The front legs of a ladybug robot are for looks only, but they stick out, so they get bent, leaned on and caught.

- Each sits on a seat 3 mm thick that runs outward from the body and droops 25 degrees.
- A barbed tab stands square on the seat, 42 mm from the centre line and 45.5 mm above the floor. It is 3 mm thick, 7 wide in the outward direction and 8.6 over the barbs, which begin 1.1 mm above the seat.
- The seat reaches 7 mm inward and 5.5 mm outward from the tab's middle.
- The tip must stay off the floor and within 110 mm of the centre line.
- A finger may push the leg with 3 N; it should spring back.
- Children press it on by hand.
- 3,000 a year, left and right together.

A stiff leg would pass every push on to its seat or snap. Foam bends away instead, and 1.5 mm of it is squeezed by 0.4 mm under the barbs, so the leg sits without rattling.

It is cut flat by laser and needs no forming, because the seat's slope gives the droop. Flat also means that one shape serves both sides: the right leg is the left one turned over.

The 3 x 7 mm slot has no play and stretches over the barbs. The pad round it is 9.5 mm wide, with about 3 mm of foam on either side of the slot, and ends 6.5 mm inward, within the seat. From there the leg tapers outward in stepped, jointed curves to a rounded tip 51 mm from the slot. At 25 degrees the tip is 51 x sin 25° = 21.5 mm lower than the slot, so it stays 24 mm above the floor.

CAD program (FreeCAD, mm):

```python
"""Front leg, the left one, lying flat. The origin is the middle of the slot, on the face that meets the seat; x points forward and y outward along the seat."""

import math

import FreeCAD as App
import Part
from FreeCAD import Vector

SHEET = 3  # MDF
FOAM = 1.5  # EVA
TAB_W = 7
LEG_PAD = 6.5  # inward from the slot
FRONT_LEG = [(-5, -LEG_PAD), (4.5, -LEG_PAD), (4.5, 1), (3.5, 7, -15), (11.5, 25.5, 24), (9, 26.5), (16, 32, -15), (14, 33), (19.5, 49.5), (17, 50.5, -1.4),
             (11, 37), (9.5, 39.5), (6.5, 32, -20), (5, 34.5), (3, 25.5, -25), (1.5, 27), (-2.5, 6.5, -90), (-4, 7), (-5, 2, -8)]


def outline(points):
    """A closed outline; a point with a third number is reached by an arc of that radius, which bulges left if it is positive."""
    edges = []
    for start, end in zip(points, points[1:] + points[:1]):
        a, b = Vector(*start[:2]), Vector(*end[:2])
        if len(end) == 3:
            radius = end[2]
            chord = b - a
            sagitta = abs(radius) - math.sqrt(radius**2 - (chord.Length / 2) ** 2)
            left = Vector(-chord.y, chord.x, 0) / chord.Length
            middle = (a + b) / 2 + left * math.copysign(sagitta, radius)
            edges.append(Part.Arc(a, middle, b).toShape())
        else:
            edges.append(Part.LineSegment(a, b).toShape())
    return Part.Face(Part.Wire(edges))


leg = outline(FRONT_LEG).extrude(Vector(0, 0, FOAM))
slot = Part.makeBox(SHEET, TAB_W, FOAM, Vector(-SHEET / 2, -TAB_W / 2, 0))

result = leg.cut(slot)
Part.show(result)
```
